Two flat uprights of a lunch carrier's frame, each 18 x 1.2 mm, meet face to face and must be held together by something a thumb can turn. It swings on a 5 mm journal that stands out from the outer upright; take that axis as zero. A wave washer presses it against the upright with about 90 N. The uprights may start 2 mm apart, and only a few newtons spread them later. The inner one ends 35 mm below the axis; the outer one bends away at 38 mm. In the outer one is a 3 mm hole, 26 mm below the axis and 4.5 mm behind the centreline. It opens forwards and up, with no more than 30 N from the thumb. Dishwashed daily; 100,000 a year.

Turning down from the front, the part can reach round the front edges of both uprights, so a folded plate does the job alone. It is cold-rolled 304 stainless, 0.8 mm, formed in a progressive die.

The plate hangs 32 mm below a 5.2 mm pivot hole. Its lowest 17 mm is folded into a hook 2.8 mm wide inside, for 2.4 mm of strip. The hook's mouth flares at 25° to gather uprights that stand 2 mm apart, and ends in a curled lip so that no sharp edge faces the fingers.

A dimple 0.25 mm high drops into the hole and holds the latch shut. To leave it, the plate bends as a leaf about 21 mm long from the washer: 1.5 x 195,000 x 0.8 x 0.25 / 21² = 133 MPa, well inside the yield of 350. The 0.4 mm of play in the hook lets the dimple pass without prising the fold open. The dimple's edge is rounded so it rides over the strip.

CAD program (OpenSCAD, mm):

```openscad
// Latch.

$fn = 96;

STRAP_T = 1.2;
STRAP_W = 18;
PLAY = 0.2; // in the pivot hole, on the diameter
JOURNAL_D = 5;
LATCH_T = 0.8;
LATCH_L = 32;
LATCH_CORNER = 4;
FOLD_H = 17;
WING_L = 6.5;
FOLD_PLAY = 0.4; // room for the dimple to pass without opening the fold
RAMP_L = 3.5;
RAMP_ANGLE = 25; // draws the uprights together
LIP_R = 2;
LIP_ANGLE = 110;
LIP_CORNER = 1.2;
DIMPLE_D = 1.8;
DIMPLE_H = 0.25;
DIMPLE_Y = 4.5;
DIMPLE_DROP = 26;
DIMPLE_EDGE = LATCH_T / 2; // rounded, to ride over the strap's cut edges
FOLD_R = STRAP_T + FOLD_PLAY / 2;
eps = 0.01;

// The point at an angle on a circle.
function polar(center, radius, angle) =
    center + radius * [cos(angle), sin(angle)];

// Points along a circle, from one angle to another.
function arc(center, radius, start, end) =
    let (steps = ceil($fn * abs(end - start) / 360))
    [for (i = [0:steps]) polar(center, radius, start + (end - start) * i / steps)];

edge_y = -STRAP_W / 2;
wing_x = 2 * FOLD_R;
wing_y = edge_y + WING_L;
outer_r = LIP_R + LATCH_T;
ramp_start = 180 - RAMP_ANGLE;
lip_end = ramp_start - LIP_ANGLE;
bend = [FOLD_R, edge_y];
flare = [wing_x + outer_r, wing_y]; // centres of the two bends
lip = polar(flare, RAMP_L, 90 - RAMP_ANGLE);

module plate() {
    translate([-LATCH_T, 0, 0])
        rotate([90, 0, 90])
            linear_extrude(LATCH_T)
                difference() {
                    hull() {
                        circle(d = STRAP_W);
                        translate([STRAP_W / 2 - LATCH_CORNER, LATCH_CORNER - LATCH_L])
                            circle(r = LATCH_CORNER);
                        translate([-STRAP_W / 2, -LATCH_L])
                            square(LATCH_CORNER);
                    }
                    circle(d = JOURNAL_D + PLAY);
                }
}

// Rounds the corner of the lip at z = 0.
module lip_corner() {
    translate([lip.x, lip.y, 0])
        rotate(lip_end)
            translate([LIP_R / 2, 0, 0])
                rotate([90, 0, 90])
                    linear_extrude(outer_r - LIP_R / 2 + eps)
                        difference() {
                            translate([-eps, -eps])
                                square(LIP_CORNER + eps);
                            translate([LIP_CORNER, LIP_CORNER])
                                circle(r = LIP_CORNER);
                        }
}

module fold() {
    translate([0, 0, -LATCH_L])
        difference() {
            linear_extrude(FOLD_H)
                polygon(concat(
                    [[0, edge_y + eps]],
                    arc(bend, FOLD_R, 180, 360),
                    arc(flare, outer_r, 180, ramp_start),
                    arc(lip, outer_r, ramp_start, lip_end),
                    arc(lip, LIP_R, lip_end, ramp_start),
                    arc(flare, LIP_R, ramp_start, 180),
                    arc(bend, FOLD_R + LATCH_T, 360, 180),
                    [[-LATCH_T, edge_y + eps]]
                ));
            lip_corner();
            translate([0, 0, FOLD_H])
                mirror([0, 0, 1])
                    lip_corner();
        }
}

module dimple() {
    flat_r = DIMPLE_D / 2 - DIMPLE_EDGE * tan(22.5);
    translate([0, DIMPLE_Y, -DIMPLE_DROP])
        rotate([0, 90, 0])
            rotate_extrude()
                polygon(concat(
                    [[0, -eps], [DIMPLE_D / 2 + DIMPLE_H + eps, -eps]],
                    arc([flat_r, DIMPLE_H - DIMPLE_EDGE], DIMPLE_EDGE, 45, 90),
                    [[0, DIMPLE_H]]
                ));
}

// The hollow behind the dimple.
module recess() {
    translate([-LATCH_T - eps, DIMPLE_Y, -DIMPLE_DROP])
        rotate([0, 90, 0])
            cylinder(
                h = DIMPLE_H + eps,
                r1 = DIMPLE_D / 2 + DIMPLE_H + eps,
                r2 = DIMPLE_D / 2
            );
}

difference() {
    union() {
        plate();
        fold();
        dimple();
    }
    recess();
}
```
